Design the front wheel of a tracked pool robot. A motor drives it; it drives the track and a brush. z runs outward from the track's inner edge, mm.
- Fixed bush, 30 mm across and tapering to 29.5 outward, flange face z 0.8; retaining disc, 40 mm, z 28.3.
- Pinion: module 2, 13 teeth, 20°, inside the wheel, 50 from its axis, z 1–12.
- Brush idler: module 1.5, 13 teeth shifted +0.35 module, 40.25 from the axis, z 1–12; it turns 40/13 times as fast. Screw heads reach z 16.2.
- Track: inside radius 71; 68 teeth a turn, 3.2 high, 2.2 wide at the tip, z 1–31.7, with a 4.6 gap centred on z 17.
- Cover: 129.8 spigot, seat z 32; four hooks, 20 wide, catch at radius 57.7 behind z 17.
Torque 2.4 N m, peak 4.4, at 22 rpm, in sandy pool water without grease. 120,000 a year.

Four jobs meet in one wheel, and moulding gives all its teeth in one shot. Acetal suits gears that run wet without grease, and keeps its size in water.

A pinion of 13 teeth at 50 mm fixes the inner ring at 63 teeth. Its peak tooth force is 4.4/0.063 = 70 N. At the mouth 1.7 mm of rim is left behind these teeth, between the ribs on its outside. The hub gear has 40 teeth on a ring of its own, clear of the bearing hub.

The 3 mm web starts at z 17, 0.8 beyond the screw heads. Eight low ribs stiffen its outer side. Four windows in it take the cover's hooks.

Outside, 68 ribs lie between the track's teeth. A ring 4 mm wide runs in the 4.6 mm gap and keeps the track from walking off. The bore starts at 30.3 mm and follows the bush's taper, for a running fit. The mould parts at the web and guide ring, and the teeth are drafted from there.

The model, in CadQuery:

```python
"""Drive wheel. Inner teeth for the motor's pinion, and a gear round the hub that drives the brush."""

from math import acos, cos, pi, radians, sin, tan
import cadquery as cq

RIB = 1.8
DRAFT, LEAST_DRAFT = 0.7, 0.55
CORNER_R = 1.6  # where the rim meets the outer side of the web
PLAY = 0.3  # running fit between mouldings
FAR = 400
TRACK_R = 71
WHEEL_TEETH = 68
TOOTH_H = 3.4
GUIDE_W = 4  # a ring round each wheel runs between the track's two rows of teeth
WHEEL_Z, WEB_Z, WEB_T, WHEEL_W = 1, 17, 3, 32  # from the track's inner edge outward
RIM_R, HUB_END = 65, 28
BUSH_D = 30
WINDOW_R = (35, 57.7)
COVER_HOOK = (20, 1.5)
BACKLASH, ROOT_ROUND = 0.3, 0.3  # mm, and modules
RING_MODULE = 2
RING_TEETH = 63
BRUSH_MODULE = 1.5
HUB_TEETH = 40
GEAR_W = 11


def lean(depth, draft=DRAFT):
    """How far a drafted face moves over that depth."""
    return abs(depth) * tan(radians(draft))


def turned(*profile):
    return cq.Workplane("XZ").polyline(profile).close().revolve(360, (0, 0, 0), (0, 1, 0))


def peg(d, root, tip, draft=DRAFT):
    """A round boss or core pin along z: d across at its root, drafted toward its tip."""
    return turned((0, root), (d / 2, root), (d / 2 - lean(tip - root, draft), tip), (0, tip))


def gear_outline(module, teeth, thicker=-BACKLASH / 2, tip=1.0, root=1.25, root_round=ROOT_ROUND, inset=0.0):
    """Involute teeth of 20 degrees with round roots, the first along +x; inset shrinks them all round, for draft."""
    r = module * teeth / 2
    base, floor, high = r * cos(radians(20)), r - root * module - inset, r + tip * module - inset
    low = floor + root_round * module
    involute = lambda at: tan(a := acos(min(base / at, 1))) - a
    half = lambda at: (pi * module / 2 + thicker - 2 * inset) / (2 * r) + involute(r) - involute(at)
    radii = [low + (high - low) * k / 4 for k in range(5)]
    edges = []
    for k in range(teeth):
        spot = lambda at, way, k=k: cq.Vector(at * cos(a := 2 * pi * k / teeth + way * half(at)), at * sin(a), 0)
        edges += [
            cq.Edge.makeSpline([spot(at, -1) for at in radii]),
            cq.Edge.makeThreePointArc(spot(high, -1), spot(high, 0), spot(high, 1)),
            cq.Edge.makeSpline([spot(at, 1) for at in radii[::-1]]),
            cq.Edge.makeThreePointArc(spot(low, 1), spot(floor, 0, k + 0.5), spot(low, -1, k + 1)),
        ]
    return cq.Wire.assembleEdges(edges)


def lofted(sections):
    """A straight-sided body through outlines, each given with its height."""
    return cq.Workplane(obj=cq.Solid.makeLoft([wire.translate(cq.Vector(0, 0, z)) for z, wire in sections], True))


def toothed(module, teeth, root_z, tip_z, draft=0.6, **form):
    """A gear along z, drafted toward tip_z."""
    return lofted([(z, gear_outline(module, teeth, inset=inset, **form)) for z, inset in ((root_z, 0), (tip_z, lean(tip_z - root_z, draft)))])


def rim_outline(inset):
    """The wheel's outside: ribs that lie between the track's teeth."""
    low, high = TRACK_R - TOOTH_H - 0.2 - inset, TRACK_R - inset
    rib = [(low, 1.5 - inset), (high, 1.05 - inset)]
    points = [(r, -w) for r, w in rib] + rib[::-1]
    outline = []
    for k in range(WHEEL_TEETH):
        a = 2 * pi * (k + 0.5) / WHEEL_TEETH
        outline += [cq.Vector(x * cos(a) - y * sin(a), x * sin(a) + y * cos(a), 0) for x, y in points]
    return cq.Wire.makePolygon(outline, close=True)


def wheel_tread():
    """The ribbed outside of a wheel, with its guide ring."""
    guide = [(RIM_R + 1.5, GUIDE_W / 2), (TRACK_R - 0.3, GUIDE_W / 2 - 0.2)]
    return (
        lofted([(z, rim_outline(lean(z - WEB_Z, 0.6))) for z in (WHEEL_Z, WEB_Z, WHEEL_W)])
        .union(turned(*[(r, WEB_Z - w) for r, w in guide], (TRACK_R - 0.2, WEB_Z), *[(r, WEB_Z + w) for r, w in guide[::-1]]))
        .cut(peg(2 * (RIM_R + 1), 0, FAR, 0))
    )


outer = WEB_Z + WEB_T
bore = lambda z: (BUSH_D + PLAY) / 2 - lean(z - WHEEL_Z, LEAST_DRAFT)

recess = (
    turned((0, outer), (RIM_R - lean(WHEEL_W - outer), outer), (RIM_R, WHEEL_W - 1), (RIM_R + 0.6, WHEEL_W), (0, WHEEL_W))
    .faces("<Z")
    .edges()
    .fillet(CORNER_R)
)
part = peg(2 * (RIM_R + 2), WHEEL_Z, WHEEL_W, 0).cut(recess).union(peg(BUSH_D + 6, WEB_Z, HUB_END))

rib_r = (RIM_R + BUSH_D / 2 + 2.5) / 2
ribs = (
    cq.Workplane("XY", origin=(0, 0, outer))
    .pushPoints([(rib_r, 6), (rib_r, -6)])
    .rect(RIM_R - BUSH_D / 2 + 0.5, RIB)
    .extrude(4, taper=DRAFT)
)
for angle in (45, 135, 225, 315):
    part = part.union(ribs.rotate((0, 0, 0), (0, 0, 1), angle))

part = part.cut(turned((0, WHEEL_Z), (bore(WHEEL_Z) + 0.5, WHEEL_Z), (bore(WHEEL_Z), WHEEL_Z + 0.6), (bore(HUB_END), HUB_END), (0, HUB_END)))

# windows, whose outer edges the cover's hooks catch under
windows = (
    cq.Workplane("XY", origin=(0, 0, WEB_Z))
    .polarArray(WINDOW_R[1], 0, 360, 4)
    .rect(2 * (WINDOW_R[1] - WINDOW_R[0]), COVER_HOOK[0] + PLAY)
    .extrude(WEB_T)
    .edges("|Z")
    .fillet(4)
    .intersect(peg(2 * WINDOW_R[1], WEB_Z, outer, 0))
)
part = part.cut(windows)

hub_gear = toothed(BRUSH_MODULE, HUB_TEETH, WEB_Z, WHEEL_Z, thicker=lean(WEB_Z - GEAR_W)).cut(
    peg(BRUSH_MODULE * (HUB_TEETH - 2.5) - 5, WHEEL_Z, WEB_Z)
)
room = (
    toothed(RING_MODULE, RING_TEETH, WHEEL_Z, WEB_Z, thicker=BACKLASH / 2, tip=1.25, root=0.65, root_round=0)
    .cut(hub_gear)
    .cut(peg(BUSH_D + 6, WEB_Z, WHEEL_Z + 0.1))
)

result = part.cut(room).union(wheel_tread())
```
